This shaft turns a robot's claw. A worm wheel drives it in the middle, and the claw hangs on one end. Positions run along the shaft from the wheel's middle:

- worm wheel, −16 to +16: 20 mm bore, two opposite keyways for 6 mm keys;
- two ball bearings, 16 to 23 on each side: 20 mm bore;
- loose 3 mm spacers outside them, to ±26;
- claw housing, +26 to +38: hexagon bore 17.05 mm across flats;
- a washer on the claw housing, +38 to +40: 24 mm across, under an M8 screw's head;
- a 4 mm stay plate, −26 to −30, with a 9 mm hole, turning with the claw.

Claw and stay must be clamped endwise. Wheel and bearings have to slide on from an end.

Holding 8 kg takes 35 N m; the drive can reach 60 N m. The middle runs in grease, the ends are outdoors. Quantity: 100 a year.

With bores of 20 mm on wheel and bearings, the shaft can be one plain diameter, turned to 20.01 mm for a light press in the bearings. The hexagon is milled 17 mm across flats. Its corners measure 19.6 mm, so bearing and wheel pass over it.

Torque is worst at the two keyseats, which leave 13 mm between their floors. Counting only a 13 mm round core, 60 N m gives 16 T / πd³ = 139 MPa. The stay's tapped hole runs 5.7 mm in between the keyseats. Even if the full torque reached it, the ring left there, 13 mm outside and 8 mm inside, would see 162 MPa. Both suit 42CrMo4. Two 28 mm keys share the load.

The shaft runs from −25.8 to +37.8 mm. Each end stops 0.2 mm short of the face that its screw clamps against, so the M8 screws grip the claw and the stay and do not bottom on the shaft. The threads are 17 mm deep at the claw and 15 mm at the stay. Chamfered ends lead the bearings on.

42CrMo4 rusts, and bare ends would do so outdoors. Hexagon, threads and all else outside the bearings are therefore coated with water-resistant grease when the claw and the stay go on, and again whenever these have been off. Claw, stay, spacers, washer and screw heads cover the greased steel, which keeps rain from washing it clean.

The part in FreeCAD (millimetres):

```python
"""Wrist shaft."""

import math
import FreeCAD as App
import Part
from FreeCAD import Vector

PITCH = {2.5: 0.45, 3: 0.5, 4: 0.7, 5: 0.8, 6: 1, 8: 1.25, 10: 1.5}
BEARINGS = {"625": (5, 16, 5), "32004": (20, 42, 15), "3801": (12, 21, 7), "6804": (20, 32, 7), "6808": (40, 52, 7), "6810": (50, 65, 7), "7902": (15, 28, 7)}
LEAD_IN = 0.5
LINK_JOURNAL = BEARINGS["6804"][0] + 0.01  # k6
LONG_KEY = 28
FORK_IN = 26
FORK_T = 12
SHAFT_D = 20
SHAFT_HEX = 17
SHAFT_SHOULDER, SHAFT_END = FORK_IN - 0.2, FORK_IN + FORK_T - 0.2
UNIT = {"x": Vector(1, 0, 0), "y": Vector(0, 1, 0), "z": Vector(0, 0, 1)}


def way(axis):
    return UNIT[axis[1]] * (1 if axis[0] == "+" else -1)


def hexagon(across_flats, z):
    r = across_flats / 2 / math.cos(math.pi / 6)
    corners = [Vector(r * math.cos(k * math.pi / 3), r * math.sin(k * math.pi / 3), z) for k in range(6)]
    return Part.Face(Part.makePolygon(corners + corners[:1]))


def turn(steps):
    """The solid of revolution about z through (diameter, z) corners."""
    corners = [Vector(0, d / 2, z) for d, z in steps]
    return Part.Face(Part.makePolygon(corners + corners[:1])).revolve(Vector(0, 0, 0), UNIT["z"], 360)


def tapped(m, axis, face, depth):
    """A blind thread, over a pilot hole two pitches deeper."""
    core = round(m - PITCH[m], 2)
    top = UNIT[axis[1]] * face
    down = way(axis) * -1
    thread = Part.makeCylinder(m / 2, depth, top, down)
    pilot = Part.makeCylinder(core / 2, depth + 2 * PITCH[m], top, down)
    return thread.fuse(pilot)


def keyseat(width, length, z, floor):
    r = width / 2
    low, high = z - (length - width) / 2, z + (length - width) / 2
    slot = Part.Wire([
        Part.LineSegment(Vector(floor, r, low), Vector(floor, r, high)).toShape(),
        Part.Arc(Vector(floor, r, high), Vector(floor, 0, high + r), Vector(floor, -r, high)).toShape(),
        Part.LineSegment(Vector(floor, -r, high), Vector(floor, -r, low)).toShape(),
        Part.Arc(Vector(floor, -r, low), Vector(floor, 0, low - r), Vector(floor, r, low)).toShape(),
    ])
    return Part.Face(slot).extrude(Vector(math.copysign(width, floor), 0, 0))


def wrist_shaft_blank():
    start = -SHAFT_SHOULDER
    return turn([(0, start), (SHAFT_D - 1, start), (LINK_JOURNAL, start + LEAD_IN), (LINK_JOURNAL, SHAFT_END - LEAD_IN), (SHAFT_D - 1, SHAFT_END), (0, SHAFT_END)])


# all outside the bearings is greased against rust when claw and stay go on
shaft = wrist_shaft_blank()
flats = Part.makeCylinder((SHAFT_D + 2) / 2, SHAFT_END - SHAFT_SHOULDER, Vector(0, 0, SHAFT_SHOULDER))
flats = flats.cut(hexagon(SHAFT_HEX, SHAFT_SHOULDER).extrude(Vector(0, 0, SHAFT_END - SHAFT_SHOULDER)))
shaft = shaft.cut(flats)
for s in (-1, 1):
    shaft = shaft.cut(keyseat(6, LONG_KEY, 0, s * 6.5))
shaft = shaft.cut(tapped(8, "+z", SHAFT_END, 17))
shaft = shaft.cut(tapped(8, "-z", -SHAFT_SHOULDER, 15))

result = shaft.removeSplitter()
Part.show(result)
```
